We need the roof and front of the head on a driverless stacker, 300 a year. It closes the top of the electrics bay and carries the operating devices.

Datum: x forward from the rear face of the mast wall, y from the truck's middle, depth down from the finished top.

- The mast wall is 4 mm thick, spans y ±401, and ends 4 mm down.
- On each side an ear, flush with the top, covers y 305 to 405 from x = 30 forward. The area behind the ears must be closed too, out to the side panels, whose inner faces lie at y ±401. The ears' edges are rounded to 20 mm outside.
- The front face lies at x = 208. A plastic cover starts 97 mm down.
- In the top: a 22 mm stop button at (130, -272) and an M16 aerial at (55, 190).
- In the front: M16 devices at y = 130 and 210, 55 down; a camera at y = 0, 73 down, with a 10 mm plug and M4 screws at y ±35.

It sees hand pushes only, indoors, and becomes part of the welded, painted frame.

Roof and front meet at one edge, so a single 4 mm sheet of S235, laser-cut and bent once, does both and leaves no seam to weld and grind along the front. The inside radius is 16 mm, which gives 20 outside and matches the ears.

The main part is 610 mm wide and fits between the ears. Behind them the roof runs on to y ±401 as two strips 27 mm deep. They stop 3 mm short of the ears, which leaves room for a weld. The roof lies on top of the mast wall, so that its own thickness brings it to the finished height.

The front lip comes 95 mm down and stays 2 mm clear of the plastic cover. Holes are 22.3 mm for the stop button, 16.3 for the M16 necks, 12 for the camera's plug and 4.5 for its screws. All of them are plain holes, since the devices bring their own nuts or threads.

The model, in CadQuery:

```python
"""Head plate. Roof and front of the head, between the ears.

The mast wall's rear face lies at x = 160 here; z is the height above the floor, with the finished top at 1695.
"""

import cadquery as cq

SIDES = (-1, 1)  # near, far
CLEAR = {3: 3.4, 4: 4.5, 5: 5.5, 6: 6.6, 8: 9, 10: 11, 12: 13.5, 16: 16.3, 20: 21, 22: 22.3}  # holes that threads pass through
RAIL_D = 100
OUTER_X = 110
BODY_Y = 405
SHEET = 4
INSIDE_Y = BODY_Y - SHEET
WALL_X = OUTER_X + RAIL_D / 2
HEAD_TOP = 1695
HEAD_X = 368
HEAD_Z = 1600
HEAD_STEP_X = 187
EAR_Y = 305
EAR_R = 16
TOP_STOP_AT = (290, -272)
AERIAL_AT = (215, 190)
CAMERA_Z, CAMERA_SCREW_Y, KEY_AT, PENDANT_AT = 1622, 35, (130, 1640), (210, 1640)

BEND_R = EAR_R + SHEET  # outside the bend

head = (
    cq.Workplane("XZ")
    .moveTo(HEAD_X, HEAD_Z)
    .lineTo(HEAD_X, HEAD_TOP - BEND_R)
    .tangentArcPoint((HEAD_X - BEND_R, HEAD_TOP), relative=False)
    .lineTo(WALL_X, HEAD_TOP)
    .lineTo(WALL_X, HEAD_TOP - SHEET)
    .lineTo(HEAD_X - BEND_R, HEAD_TOP - SHEET)
    .tangentArcPoint((HEAD_X - SHEET, HEAD_TOP - BEND_R), relative=False)
    .lineTo(HEAD_X - SHEET, HEAD_Z)
    .close()
    .extrude(EAR_Y, both=True)
)

# the roof runs on behind the ears
head = head.union(
    cq.Workplane("XY", origin=(WALL_X, 0, HEAD_TOP - SHEET))
    .box(HEAD_STEP_X - WALL_X, 2 * INSIDE_Y, SHEET, centered=(False, True, False))
)

# holes in the roof
head = (
    head.copyWorkplane(cq.Workplane("XY", origin=(0, 0, HEAD_TOP)))
    .pushPoints([TOP_STOP_AT])
    .hole(CLEAR[22], SHEET)
    .pushPoints([AERIAL_AT])
    .hole(CLEAR[16], SHEET)
)

# holes in the front
head = (
    head.copyWorkplane(cq.Workplane("YZ", origin=(HEAD_X, 0, 0)))
    .pushPoints([KEY_AT, PENDANT_AT])
    .hole(CLEAR[16], SHEET)
    .pushPoints([(0, CAMERA_Z)])
    .hole(12, SHEET)
    .pushPoints([(s * CAMERA_SCREW_Y, CAMERA_Z) for s in SIDES])
    .hole(CLEAR[4], SHEET)
)

result = head
```
